On the front of a toy car's circuit board, an infrared emitter and a receiver look forward for a hand or an obstacle. This part holds both level and keeps the emitter's light from reaching the receiver sideways.

Both are 5 mm round lamps without a flange, 8.6 mm long, with 0.5 mm square leads 2.54 mm apart. The board's top is one datum and the receiver's row of lead holes the other; the emitter's row lies 2.54 mm behind it, and both rows are centred on the same line. The board ends 11.6 mm ahead of the receiver's row, and a trimmer stands 6.2 mm behind it. The leads are bent down once the lamps are in place, then soldered. There is no load beyond handling, and 40,000 are needed a year.

Since both lead rows share a centreline, the lamps go one above the other, the emitter on top with its leads dropping behind the receiver's. Their axes are 9.7 and 3.6 mm above the board, which leaves a 0.94 mm wall between the seats. Black PA6 stops the light there and stands the heat that comes up the leads in soldering.

The block is 10.9 x 6.4 x 13 mm. Each seat is 5.16 mm behind its lead-in, tapers slightly, and stops at 4.7 mm deep, so the lamp's base sets its position. The front 3.9 mm stands bare, and stray light there is to be tested. A 0.3 mm chamfer leads it in.

Two slots, 1.1 mm wide, run from the seats out through the back and the underside, so the leads can be bent down inside them. They also join the two seats behind the lamps, so stray light is to be tested there too. Once soldered, the leads also hold the block to the board. Seats draw to the front and slots to the rear, so the mould needs no slides. The top rear edge is bevelled.

CAD program (build123d, mm):

```python
"""Sensor holder. Its front face is on x = 0, 6.9 mm ahead of the receiver's row of lead holes; x runs to the rear, and z = 0 is the board's top."""

from build123d import *

SIDES = (-1, 1)  # left, right
DRAFT = 0.6
PITCH = 2.54  # lead grid
EYE_L, EYE_W, EYE_H, EYE_BEVEL = 10.9, 6.4, 13, (3.4, 4)
EYE_SLOT, EYE_SLOT_H = 1.1, 11.7
LED_D = 5
LED_SEAT = 4.7
LED_PLAY, LED_LEAD_IN = 0.16, 0.3
EMITTER_Z, RECEIVER_Z = 9.7, 3.6
LED_PINS = [(0, y * PITCH / 2) for y in SIDES]  # cathode, anode

with BuildPart() as holder:
    with BuildSketch(Plane.YZ):
        Rectangle(EYE_W, EYE_H, align=(Align.CENTER, Align.MIN))
    extrude(amount=EYE_L, taper=DRAFT)
    chamfer(holder.edges().filter_by(Axis.Y).group_by(Axis.X)[-1].sort_by(Axis.Z)[-1], *EYE_BEVEL, reference=holder.faces().sort_by(Axis.Z)[-1])
    with BuildSketch(Plane.YZ):  # seats for two T-1 3/4 lamps without a flange
        with Locations((0, EMITTER_Z), (0, RECEIVER_Z)):
            Circle((LED_D + LED_PLAY) / 2)
    extrude(amount=LED_SEAT, taper=DRAFT, mode=Mode.SUBTRACT)
    chamfer(holder.faces().sort_by(Axis.X)[0].edges().filter_by(GeomType.CIRCLE), LED_LEAD_IN)
    with BuildSketch(Plane.YZ.offset(LED_SEAT)):  # slots for their leads
        with Locations([(y, -1) for _, y in LED_PINS]):
            Rectangle(EYE_SLOT, EYE_SLOT_H + 1, align=(Align.CENTER, Align.MIN))
    extrude(amount=EYE_L, taper=-DRAFT, mode=Mode.SUBTRACT)

result = holder.part
```
